Customers of our waterjet heads replace the carbide mixing tube, 7.14 mm across, at the machine. This part grips it, centred on the jet, when a nut is tightened, and must let go when the nut is undone. The tube is brittle, so no screw may press on it from the side.

Zero is the lower end of the head's body. Upward, the body has a tapered bore of 8 degrees a side, from 12.16 mm at zero to 8.78 at +12. Downward, the nut's floor pushes up at -3 when tight. The floor has a 10.2 mm hole and ends at -6. A splash guard on the tube reaches up to -10.

Take 45 N along the tube, the whole reaction of the jet, as the load. Water and garnet get everywhere. We make 200 heads a year, with one of these in each.

A split taper sleeve grips the tube all round and centres it in the same movement. It is turned from 304 for the wet, then slit.

- **Taper:** 8 degrees a side like the bore, 14 mm long, from 13 to 9.07 mm. About 11 mm sit in the body when the tube is gripped.
- **Slit:** one, 1 mm wide, over the full length. It lets the bore close by 1 / π = 0.32 mm. The taper has 1 mm of travel left in the body, which closes it by 2 x tan 8 = 0.28 mm, so the slit does not shut first.
- **Bore:** 7.14 mm, the tube's own size, so it lies on the tube along its length.
- **Release:** tan 8 is 0.14, about the friction of dry steel, so the taper may stick. A 10 mm nose passes through the nut and has a 9.6 mm groove for a circlip below it. Undoing the nut pulls the collet out. The nose ends 1.5 mm above the guard.

The part in FreeCAD (millimetres):

```python
"""Collet. Z runs up, and its zero is the wide end of the taper, which rests on the nut's floor, 3 mm below the brief's zero.
COLLET_Z and CLIP_Z are heights above the point where the jet cuts: of that wide end and of the circlip's underside."""

from math import radians, tan
import FreeCAD as App
import Part
from FreeCAD import Vector

MIXER_D = 7.14
COLLET_SLIT = 1
COLLET_Z = 61
COLLET_L = 14
COLLET_D = 13
COLLET_SLOPE = tan(radians(8))
COLLET_NOSE_D, COLLET_NOSE_L = 10, 5.5  # passes through the nut, which draws the collet out of its taper by a circlip
CLIP_GROOVE = (9.6, 1.1)
CLIP_Z = 56.7


def profile(*points):
    """A section in the XZ plane; for a turned piece, (radius, height) points."""
    corners = [Vector(x, 0, z) for x, z in points]
    return Part.Face(Part.makePolygon(corners + corners[:1]))


def groove_points(r, groove, z):
    """Points of a section, going down the outside of a nose of radius r: the circlip's groove, with its middle at z."""
    d, width = groove
    return (r, z + width / 2), (d / 2, z + width / 2), (d / 2, z - width / 2), (r, z - width / 2)


r, nose = COLLET_D / 2, COLLET_NOSE_D / 2
collet = profile((0, COLLET_L), (r - COLLET_L * COLLET_SLOPE, COLLET_L), (r, 0), (nose, 0),
                 *groove_points(nose, CLIP_GROOVE, CLIP_Z + CLIP_GROOVE[1] / 2 - COLLET_Z), (nose, -COLLET_NOSE_L),
                 (0, -COLLET_NOSE_L)).revolve(Vector(0, 0, 0), Vector(0, 0, 1), 360)
collet = collet.cut(Part.makeCylinder(MIXER_D / 2, COLLET_L + COLLET_NOSE_L, Vector(0, 0, COLLET_L), Vector(0, 0, -1)))
collet = collet.cut(Part.makeBox(COLLET_D, COLLET_SLIT, 2 * COLLET_L, Vector(0, -COLLET_SLIT / 2, -COLLET_L)))

result = collet
Part.show(result)
```
